This rod carries a tong carrier and moves it 200 mm to each side of the middle; its two ends are also the plungers of oil cylinders working at 11.5 MPa. It slides in two bronze bearings of 240 mm bore, 1,340 mm to each side. Two hangers ride on it at 750 mm each side of the rod's own middle, each pulling down with 350 kN, or an estimated 740 kN when the press holds the work. Two 240 mm collars, 290 mm outside, centred at 915 mm, must push the hangers along with up to 494 kN. A 30 mm long nose sits on each end, and the nose's tip must lie 1,730 mm from the middle. Scale and dust are present. Six a year.

The rod is beam, slide and plunger at once, so it needs strength and a hard sealing surface over its whole length. Bar of tempered 42CrMo4 is sold ground and hard-chromed at this size. It is sawn to 3,400 mm, which leaves 30 mm for each nose.

The diameter is 239.9 mm. Fully shifted, one bearing carries 298 kN at 790 mm from the nearest hanger: 235 kN m / 1,355 cm³ is 174 MPa. Under 740 kN a side it would be about 370 MPa.

A cross hole would weaken it near the loads. Each collar is therefore held by four 30 mm pins in blind holes, only about 32 mm deep in the rod, which leave the core whole. In each end a shallow 40 mm recess centres the nose, and one M16 thread holds it.

Even blind holes break the skin, where bending is greatest. Were they spaced evenly round a rod that is free to turn, one could come to its underside. Fully shifted, one collar's holes lie 625 mm from the bearing: 298 kN x 0.625 m / 1,355 cm³ is 137 MPa, and that hole's edge would see about 2.5 times that, 340 MPa. Under 740 kN a side it would be about 725 MPa. This steel yields at about 500 MPa in so thick a bar, and repeated pulls could crack it there. Each collar's pins therefore sit 15° above and below the plane through the rod's axis that is square to the hangers' pull, two on each side. Even when the hangers swing 6.5° fore or aft and take the rod with them, a hole's edge lies at most 58 mm from the plane where bending is nil, not 120 mm: 725 MPa x 58/120 is about 350 MPa.

This holds only if the rod can't turn by itself. The collars' designer is asked to drill their holes at the same angles, and, with the hangers' designer, to lock one collar to its hanger: a block bolted to the top of the hanger's eye sits in a slot in the collar's rim. The lock must hold the bearings' friction under the press's load, about 1,480 kN x 0.15 x 0.12 m = 27 kN m. It must not stand out past the collar's outer face, which comes close to the bearing's cover at full shift.

CAD program (OpenSCAD, mm):

```openscad
// Shift rod. Bar that is sold ground to f7 and hard-chromed. The collars' pins sit in shallow holes, which leave its core whole.

$fn = 96;
eps = 0.01;

BUSH_FLANGE = 10;
PLAY = 0.1;  // comes off the shaft
PITCH = 2;  // M16
FORK_GAP = 100;
FORK_T = 60;
FORK_W = FORK_GAP + 2 * FORK_T;
CHEEK_X = 1340;
HUB_L = 2 * CHEEK_X + FORK_W;
SHIFT = 200;
ROD_D = 240;
ROD_NOSE_L = 30;
ROD_NOSE_PILOT = [40, 8];
SHIFT_L = 480;
COLLAR_D = 290;
COLLAR_L = 70;
COLLAR_PIN = [30, 55];
COLLAR_PIN_TURNS = [-15, 15, 165, 195];  // from the x axis: the hangers pull along y, so the rod bends least here
HANGER_X = 750;
KNUCKLE_W = 240;
SIDES = [-1, 1];

COLLAR_X = HANGER_X + KNUCKLE_W / 2 + BUSH_FLANGE + COLLAR_L / 2;
ROD_END = HUB_L / 2 + SHIFT_L - SHIFT - ROD_NOSE_L;

// Blind hole that ends in the drill's point.
module drilled(d, depth) {
    tip = depth + d / 2 / tan(59);
    rotate_extrude()
        polygon([[0, -tip], [d / 2, -depth], [d / 2, eps], [0, eps]]);
}

module sunk(d, depth) {
    translate([0, 0, -depth])
        cylinder(d = d, h = depth + eps);
}

// Blind thread in a face, drilled three pitches deeper.
module tapped(d, depth) {
    drilled(d - PITCH, depth + 3 * PITCH);
    sunk(d, depth);
}

// A place on the outside of a round piece.
module radial(d, z, turn = 0) {
    rotate([0, 0, turn])
        translate([d / 2, 0, z])
            rotate([0, 90, 0])
                children();
}

difference() {
    cylinder(d = ROD_D - PLAY, h = 2 * ROD_END, center = true, $fn = 360);

    for (s = SIDES, turn = COLLAR_PIN_TURNS)
        radial(COLLAR_D, s * COLLAR_X, turn)
            drilled(COLLAR_PIN[0], COLLAR_PIN[1] + 2);

    for (flip = [0, 180])
        rotate([flip, 0, 0])
            translate([0, 0, ROD_END]) {
                drilled(ROD_NOSE_PILOT[0], ROD_NOSE_PILOT[1] + 2);
                tapped(16, 44);
            }
}
```
